Four equal spacers hold the middle plate of a delivery robot's chassis parallel to its floor plate. We need 12,000 a year.

- The plates' facing surfaces are 160 mm apart.
- The floor plate is 4 mm thick and the middle plate 3 mm. Each has a 6.6 mm hole on the spacer's axis.
- A wheel and a castor turn close by, so the spacer may be at most 20 mm across.
- Worst load, if these four alone held the upper part against a push on the handle: 750 N of compression or 350 N of tension each.
- The lower end is fixed first, the upper one once the middle plate is on. Both are tightened from outside the plates.
- Dry, indoors.

Strength decides little here. A 16 mm aluminium bar keeps about 120 mm² at its weakest section, so 750 N gives 6 MPa. Aluminium saves two thirds of the weight of steel, and 16 mm stays inside the 20 mm allowed while leaving a broad shoulder round the 6.6 mm holes.

The length does matter, since it sets the plates parallel: both ends are faced to 160 mm on the lathe. Each end is tapped M6, 16 mm deep, so an M6x14 screw finds 10 to 11 mm of thread behind its plate.

A round bar would spin as its second screw is tightened. A 5 mm cross hole at mid-length takes a tommy bar to hold it. Both ends are alike, so it can't be fitted the wrong way up.

The part in CadQuery (millimetres):

```python
"""Long post."""

import cadquery as cq

EDGE = 0.5
PITCH = {3: 0.5, 4: 0.7, 5: 0.8, 6: 1, 8: 1.25, 10: 1.5, 12: 1.75}
FLOOR_Z, FLOOR_T = 33, 4
FLOOR_TOP = FLOOR_Z + FLOOR_T
MIDDLE_Z = 197
POST_D = 16
TOMMY_D = 5
POST_TAP = 16


def tapped(body, face, d, depth):
    """Blind thread at its major diameter, with its tap drill three pitches deeper."""
    drill = round(d - PITCH[d], 1)
    return body.faces(face).workplane().cboreHole(drill, d, depth, depth + 3 * PITCH[d])


d = POST_D
length = MIDDLE_Z - FLOOR_TOP
thread = 6
depth = POST_TAP

bar = cq.Workplane("XY").circle(d / 2).extrude(length).edges("%CIRCLE").chamfer(EDGE)
bar = tapped(bar, "<Z", thread, depth)
bar = tapped(bar, ">Z", thread, depth)

tommy = cq.Workplane("XZ", origin=(0, 0, length / 2)).circle(TOMMY_D / 2).extrude(d, both=True)

result = bar.cut(tommy)
```
